Three 40 mm square tubes run the length of a cutting table and carry its slat bed. I need the cross member that supports them halfway. It spans between the middle legs, inside the fume enclosure, where hot slag falls.

Take x from mid-width, depth rearward from the legs' rear web face, and height from the tubes' underside.

- Tubes: they cross over the member and carry on both ways; 9 mm holes at x 0 and ±490, 39 deep.
- Leg webs: upright plates from x ±810 outward, with 9 mm holes at x ±840, 33 and 98 down.
- Side panels: from 54.5 deep onward, their flanges stand inward to x ±879.

A 463 kg sheet with the slats puts about 3700 N on the member. The bed may sag 6 mm in all, and the tubes use up to 3.6 of that. We build 100 tables a year, with one member in each.

Most of the bed's weight comes down here, and sag decides the section. I chose an S235 angle, 120 × 75 × 4 mm. That is not a stock rolled size, so it is cut from 4 mm plate with its holes, folded and powder coated. The program draws the corner sharp; the fold has a 4 mm inside radius, which costs about 1% of the stiffness.

The 75 mm ledge is on top, as a seat for the tubes. The 120 mm side hangs down, since turned up it would block them. It also reaches both rows of leg bolts, 65 mm apart.

Even with the whole load at mid-span, the member sags 3700 × 1680³ / (48 × 210 000 × 1.18 × 10⁶) = 1.5 mm, inside the 2.4 mm that the tubes leave.

The ledge reaches 75 mm back, past the line where the panel flanges begin. The member is therefore 1740 mm long, which keeps its ends 9 mm clear of those flanges and still laps each leg web by 60 mm. All holes are 9 mm for M8, so the frame can be squared before it is tightened.

The part in build123d (millimetres):

```python
"""Middle member."""

import math
from build123d import *

RIGHT, BACK, UP = Vector(1, 0, 0), Vector(0, 1, 0), Vector(0, 0, 1)
FRONT = -BACK
SIDES = (-1, 1)
PLATE = 6
CLEAR = {3: 3.4, 4: 4.5, 5: 5.5, 6: 6.6, 8: 9, 10: 11}  # ISO 273 medium clearance holes
FRAME_W = 1820
HALF_W = FRAME_W / 2
ANGLE_T = 4
MEMBER_LEDGE = 75
MEMBER_Z = 713
MIDDLE_L, MIDDLE_H, MIDDLE_BOLT_IN, MIDDLE_BOLT_Z = 1740, 120, 70, (575, 640)
BEARER = 40
BEARER_X = (-490, 0, 490)
BEARER_MIDDLE_Y = 45


def at(point, way=UP, x=None):
    """A place whose z points along way."""
    way = Vector(way)
    return Location(Plane(Vector(point), x_dir=x or (RIGHT if abs(way.Z) > 0.9 else UP.cross(way)), z_dir=way))


def facing(way, points):
    """Places for holes and fasteners on a face that looks along way."""
    return [at(point, way) for point in points]


def outline(corners):
    """A flat shape through corners (x, y) or (x, y, radius)."""
    with BuildSketch() as shape:
        Polygon(*[c[:2] for c in corners], align=None)
        for x, y, radius in [c for c in corners if len(c) == 3]:
            fillet(shape.vertices().sort_by_distance((x, y, 0))[0], radius)
    return shape.sketch


def angle_bar(length, ledge, high):
    """An angle along x with its heel on the axis, the ledge toward +y and the upright up, or down if high is negative."""
    t = math.copysign(ANGLE_T, high)
    with BuildPart() as bar:
        with BuildSketch(Plane.YZ):
            add(outline([(0, 0), (ledge, 0), (ledge, t), (ANGLE_T, t), (ANGLE_T, high), (0, high)]))
        extrude(amount=length / 2, both=True)
    return bar.part


with BuildPart() as member:
    add(angle_bar(MIDDLE_L, MEMBER_LEDGE, -MIDDLE_H))
    with Locations(*facing(FRONT, [(s * (HALF_W - MIDDLE_BOLT_IN), 0, z - MEMBER_Z + BEARER) for s in SIDES for z in MIDDLE_BOLT_Z])):
        Hole(CLEAR[8] / 2, ANGLE_T)
    with Locations(*[(x, BEARER_MIDDLE_Y - PLATE, 0) for x in BEARER_X]):
        Hole(CLEAR[8] / 2, ANGLE_T)

result = member.part
```
